A 170 g battery pack, 106 x 34 x 22 mm, rides on this tray under a small quadcopter that is rammed in play. Four M3 posts hold the tray at the corners of an 86 x 41 mm rectangle about its centre, with a 7 mm washer on each face. Two 20 mm straps go round tray and pack, 17 mm either side of the centre, and their 24 mm buckles lie at the edge. In a hard collision the pack presses with about 26 N. The tray should be cheap to replace; 2,000 are needed a year.

Nothing here needs depth, so a flat sheet will do, cut with its holes in one stroke of a steel-rule die. ABS cuts cleanly and takes knocks.

The body is 92 x 36 mm, 1 mm wider than the pack on each side. The screws lie outside that width, so each sits in a 10 mm round ear. This leaves 3.3 mm round the 3.4 mm hole and supports the whole washer. Between the ears 72 mm of straight edge stays free, and the straps with their buckles need 58.

As a beam between the posts, 2 mm of thickness sees 26 x 86 / 8 / (36 x 2² / 6) = 12 MPa, well within ABS. Corners between ears and body have R2, because a sharp notch is where a sheet like this would crack.

CAD program (build123d, mm):

```python
"""Battery tray."""

from build123d import *

M3_CLEAR = 3.4
EAR_D = 10
CROSS_FILLET = 2
POST_PITCH = (86, 41)
TRAY_T = 2
TRAY = (92, 36)
POST_AT = [(x * POST_PITCH[0] / 2, y * POST_PITCH[1] / 2) for x in (-1, 1) for y in (-1, 1)]


def tray_outline():
    with BuildSketch() as outline:
        Rectangle(*TRAY)
        with Locations(*POST_AT):
            Circle(EAR_D / 2)
        fillet([v for v in outline.vertices() if abs(v.Y) < POST_PITCH[1] / 2 - 0.1], CROSS_FILLET)
    return outline.sketch


outline = tray_outline()
with BuildPart() as tray:
    with BuildSketch():
        add(outline)
    extrude(amount=TRAY_T)
    with Locations(*POST_AT):
        Hole(M3_CLEAR / 2)

result = tray.part
```
